Where a robot's balancing spring is hinged, a cap must close the eye's open side against dust and keep the bearing's outer ring from creeping out. The eye's outer face, 136 mm across, is the datum: its 90 mm bore goes in to the outer ring, 16 mm down, and in the middle the pin's screw head, 18 mm across, stands 1 mm proud of the face above a 58 mm washer. Only slight side loads reach the cap, it has to come off for a bearing change without damage to the eye, and each arm needs two, so 600 a year.

Keeping the ring and closing the hole are both done by one turned piece: a 16 mm spigot that ends on the bearing's outer ring, under a 6 mm flange as wide as the eye.

With such slight loads it needs no screws. A land 6 mm long, 0.08 mm larger than the bore, grips. The rest of the spigot is 1 mm smaller than the bore, so the cap starts easily and is pressed only over the last few millimetres.

Inside, an 80 mm recess clears the washer and runs 2.5 mm up into the flange, which leaves 1.5 mm over the screw head. The flange's outer 6 mm stands 1.2 mm off the eye, so two levers can lift the cap.

The piece is C45 steel. Spigot and recess are turned first, then the outer face.

The model, in CadQuery:

```python
"""Strut cap."""

import cadquery as cq


def half_section(points):
    """(radius, z) corners of a piece that is revolved about Z."""
    return cq.Workplane("XZ").polyline(points).close()


EYE_D = 136
EYE_OUT = 30
EYE_LIP_D = 80
CAP_T = 6
B22210 = (50, 90, 28)  # the sealed type
CAP_GRIP, CAP_LAND, CAP_REBATE, CAP_ROOM = 0.08, 6, 1.2, 2.5


def cap_blank():
    """Its flange stands on z = 0. The spigot keeps the bearing's outer ring; a short land grips, and the rebate takes the levers that lift it."""
    r, land, nose, room, end = EYE_D / 2, (B22210[1] + CAP_GRIP) / 2, B22210[1] / 2 - 0.5, EYE_LIP_D / 2, B22210[2] / 2 - EYE_OUT
    outside = [
        (nose - 1, end), (nose, end + 1), (nose, -CAP_LAND - 2), (land, -CAP_LAND), (land, 0),
        (r - 6, 0), (r - 6, CAP_REBATE), (r, CAP_REBATE), (r, CAP_T - 1.5), (r - 1.5, CAP_T),
    ]
    inside = [(room, end), (room, CAP_ROOM), (0, CAP_ROOM), (0, CAP_T)]
    return half_section(outside + inside[::-1])


cap = cap_blank().revolve(360, (0, 0, 0), (0, 1, 0))

result = cap
```
